In a robot's hollow aluminium arm, only one wall is bolted to the elbow gear. This part must make the opposite wall share the tilt. Datum: the inner face of the bolted wall, on the joint axis.

- Bolted wall: 10.5 mm thick at the joint; eight Ø11 holes on a 62 mm circle. M10 × 45 screws with 2 mm washers, Ø20, pass through it into threads 15 deep in the gear.
- A Ø5 pin stands 7.5 mm out of that wall on a 75 mm circle, midway between two screws.
- A grease plug on the axis has a 14 mm washer and needs a key from the open side.
- Opposite wall: a Ø112 opening, from 66.5 to 81.5 mm above the datum. A lid lies on its outside.
- Tilt: 540 N m in work, 910 in a crash, with no play allowed.
- 400 pieces a year.

The tilt has to cross from one wall to the other, so I make a stiff cup that the gear's own screws clamp to the first wall and that grips the opening in the second. At 74 mm above the floor, 910 N m is 12.3 kN at the rim.

Play is excluded by a shrink fit: the rim is Ø112.06, 14 mm long, in a Ø112 opening. A temperature difference of 60 K between cup and arm gives about 0.15 mm, enough to drop it in. Below the rim the cup is Ø110, so only the land has to fit, and a 3 mm cone leads it in.

The floor is 20 mm thick; an M10 × 45 then enters the gear by 12.5 mm. The Ø92 bore leaves a 9 mm wall and room for washers and a socket. A Ø22 hole clears the grease plug, and a 5.2 mm hole takes the pin. It is turned from 6061-T6, the arm's own kind of metal, so the fit holds as both warm up.

The part in build123d (millimetres):

```python
"""Elbow boss."""

import math
from types import SimpleNamespace as Sizes
from build123d import *

CLEAR = {3: 3.4, 4: 4.5, 5: 5.5, 6: 6.6, 8: 9, 10: 11}
LEAD_IN = 0.5  # chamfer of seats and spigots


def circle_of(pcd, count, start=0, centre=0):
    angles = [math.radians(start + 360 * k / count) for k in range(count)]
    return [(centre + pcd / 2 * math.cos(a), pcd / 2 * math.sin(a)) for a in angles]


ARM_H = 96
ARM_WALL = 15
ARM_OPENING = 112
ARM_BOSS = Sizes(shrink=0.06, land=14, lead=3, waist=110, floor=20, bore=92, r=1.2, plug=22, dowel=5.2, dowel_depth=9, spot=0.5)
ARM_FLOOR = ARM_WALL - ARM_BOSS.spot
BOSS_H = ARM_H - ARM_FLOOR - LEAD_IN
MOTOR_750 = Sizes(square=80, pilot=70, pilot_h=3, pcd=90, screw=6, shaft=19, shaft_l=35, key=6, key_up=2.5, length=107, brake=0, socket=14, rated=2.39, peak=8.36)
J2_GEAR = Sizes(flange=138, flange_h=14, body=113, body_h=42, out=88, out_h=20, ring_pcd=125, ring_screw=6, out_pcd=62, out_screw=10, rear_pcd=104, oring=91,
                pins=96, waist=50, bearing=102, bearings=(-29, 0), dowel_pcd=75, port=-67.5, motor=MOTOR_750)
LOW = (Align.CENTER, Align.CENTER, Align.MIN)
FLIP = Rot(180, 0, 0)


def below(points, z):
    return [Pos(x, y, z) * FLIP for x, y in points]


def rod(d, z0, z1, mode=Mode.ADD):
    with Locations((0, 0, z0)):
        Cylinder(d / 2, z1 - z0, align=LOW, mode=mode)


def bore(d, z0, z1):
    rod(d, z0, z1, Mode.SUBTRACT)


def lathe(profile, mode=Mode.ADD):
    with BuildSketch(Plane.XZ) as half:
        Polygon(*profile, align=None)
    revolve(half.sketch, Axis.Z, mode=mode)


def holes(places, d, depth):
    with Locations(*places):
        bore(d, -depth, 0)


def boss_dowel(gear):
    return below(circle_of(gear.dowel_pcd, 1, -22.5), 0)


gear = J2_GEAR

cup, c = ARM_BOSS, LEAD_IN
rim, waist, mouth, land = (ARM_OPENING + cup.shrink) / 2, cup.waist / 2, cup.bore / 2, BOSS_H - cup.land
with BuildPart() as part:
    lathe([(cup.plug / 2, 0), (waist - c, 0), (waist, c), (waist, land - cup.lead), (rim, land), (rim, BOSS_H), (mouth + c, BOSS_H), (mouth, BOSS_H - c), (mouth, cup.floor), (cup.plug / 2, cup.floor)])
    fillet([edge for edge in part.edges().filter_by(GeomType.CIRCLE) if abs(edge.radius - mouth) < 0.01 and abs(edge.arc_center.Z - cup.floor) < 0.01], cup.r)
    holes(below(circle_of(gear.out_pcd, 8), 0), CLEAR[gear.out_screw], cup.floor)
    holes(boss_dowel(gear), cup.dowel, cup.dowel_depth)

result = part.part
```
